An optical encoder inside a motor needs a base that sets its detector true to the shaft. 30,000 a year, at about 100 °C.

Datum: the rear bracket's face and the shaft's axis; x right, y up from behind.
- Bracket: register 25 H7, right through a lip 2 thick, with the rear bearing's wave spring against the lip's far side; M3 threads on radius 23.5 at 0, 140 and 220°. A curved window in it, radius 22.6 to 30.2 from about 60 to 120°, must be shut.
- Shaft: 11.5 across, through the middle.
- Detector board at 4.5, within 0.05: 27 wide, from y = -24 to -10.5. M2.5 screws at (±10, -20.5), 2 mm grooved pins at (±10, -14).
- Code disc, 36 across, turns from 7.8 to 8.8.
- Emitter holder rests at 14 with the main board on it: M2.5 screws on radius 23 at 35, 115, 195 and 325°. Its dust ring, 54.2 inside, comes down to 3.3.

The disc's gap depends on the height of the detector seat, so that face is machined from the same datum as the spigot. The rest is a plate with posts, which die casting in A380 gives cheaply.

The plate is 63 across and 3 thick. It covers the window with over 1 mm to spare and stays 0.3 below the dust ring. Its turned spigot, 24.98 across and 1.8 long, centres it and ends 0.2 short of the wave spring. The 19 mm bore clears the shaft.

Two pads carry the detector board at 4.5. They are milled in one clamping with the four posts, and drilled and reamed there too. The pins locate the board; the screws only hold it.

The posts rise to 14 and are about 6 thick, so they pass the disc with 2 mm of room and stand inside the dust ring. Their uneven angles let holder and main board go on one way only.

The part in OpenSCAD (millimetres):

```openscad
// Encoder base.

$fn = 96;

CORE_DRAFT = 2;
STOCK = 0.5;
TAP_DRILL = 2.05;  // for M2.5
DRILL_POINT = 140;
SEAT_PLAY = 0.02;
REAR_LIP_D = 25;
MOUNT_AT = 113.5;
BASE_D = 63;
BASE_T = 3;
BASE_BORE = 19;
BASE_SPIGOT_L = 1.8;
BASE_HOLE = 3.4;
BASE_SCREW_R = 23.5;
BASE_SCREW_ANGLES = [0, 140, 220];
POST_R = 23;
POST_ANGLES = [35, 115, 195, 325];  // uneven, so that holder and board fit one way only
POST_D = 6;
POST_THREAD = 5.8;
POST_DRILL = 7.3;
DETECTOR_AT = 118;
PAD_X = 10;
DETECTOR_SCREW_Y = -20.5;
DOWEL_Y = -14;
DOWEL_D = 2;
MAIN_AT = 129;
HOLDER_T = 1.5;

POST_H = MAIN_AT - HOLDER_T - MOUNT_AT;
DETECTOR_H = DETECTOR_AT - MOUNT_AT;
THREAD_D = 2.5;
FOOT_FILLET = 0.5;
eps = 0.01;

// A blind tapped hole that goes down from z = 0.
module tapped_hole(d, drill, thread, drilled) {
    r = drill / 2;
    rotate_extrude()
        polygon([
            [0, eps], [0, -drilled - r / tan(DRILL_POINT / 2)], [r, -drilled],
            [r, -thread], [d / 2, -thread], [d / 2, eps]
        ]);
}

// Half of a drafted boss's section, with a fillet at its foot;
// r is the radius at the cast top, STOCK above the finished height h.
module boss_section(r, h, angle) {
    f = FOOT_FILLET;
    foot_r = r + (h + STOCK - BASE_T) * tan(angle);
    fillet_x = foot_r - f * tan(angle) + f / cos(angle);
    steps = 12;
    polygon(concat(
        [[0, h], [0, BASE_T - 1], [fillet_x, BASE_T - 1]],
        [for (i = [0 : steps])
            let (a = 270 - i * (90 - angle) / steps)
            [fillet_x + f * cos(a), BASE_T + f + f * sin(a)]],
        [[r + STOCK * tan(angle), h]]
    ));
}

module post() {
    rotate_extrude()
        boss_section(POST_D / 2 - 0.25, POST_H, 1.25 * CORE_DRAFT);
}

module pad_section() {
    boss_section((POST_D - 0.5) / 2, DETECTOR_H, 2 * CORE_DRAFT);
}

module pad() {
    for (y = [DETECTOR_SCREW_Y, DOWEL_Y])
        translate([0, y, 0])
            rotate_extrude()
                pad_section();
    translate([0, DOWEL_Y, 0])
        rotate([90, 0, 0])
            linear_extrude(DOWEL_Y - DETECTOR_SCREW_Y)
                union() {
                    pad_section();
                    mirror([1, 0]) pad_section();
                }
}

// z = 0 is the face that lies on the rear bracket.
module flange() {
    r = (REAR_LIP_D - SEAT_PLAY) / 2;
    rotate_extrude($fn = 240)
        polygon([
            [BASE_BORE / 2, -STOCK],
            [BASE_BORE / 2 + 0.15, -BASE_SPIGOT_L],
            [r - 0.4, -BASE_SPIGOT_L],
            [r, 0.4 - BASE_SPIGOT_L],
            [r, 0],
            [BASE_D / 2 - 0.15 * STOCK / (BASE_T + STOCK), 0],
            [BASE_D / 2 - 0.15, BASE_T],
            [BASE_BORE / 2 + 0.3, BASE_T]
        ]);
}

difference() {
    union() {
        flange();
        for (a = POST_ANGLES)
            rotate([0, 0, a]) translate([POST_R, 0, 0]) post();
        for (x = [-PAD_X, PAD_X])
            translate([x, 0, 0]) pad();
    }
    for (x = [-PAD_X, PAD_X]) {
        translate([x, DETECTOR_SCREW_Y, -eps])
            cylinder(d = 2.5, h = DETECTOR_H + 2 * eps);
        translate([x, DOWEL_Y, -eps])
            cylinder(d = DOWEL_D, h = DETECTOR_H + 2 * eps);
    }
    for (a = BASE_SCREW_ANGLES)
        rotate([0, 0, a])
            translate([BASE_SCREW_R, 0, -eps])
                cylinder(d = BASE_HOLE, h = BASE_T + 2 * eps);
    for (a = POST_ANGLES)
        rotate([0, 0, a])
            translate([POST_R, 0, POST_H])
                tapped_hole(THREAD_D, TAP_DRILL, POST_THREAD, POST_DRILL);
}
```
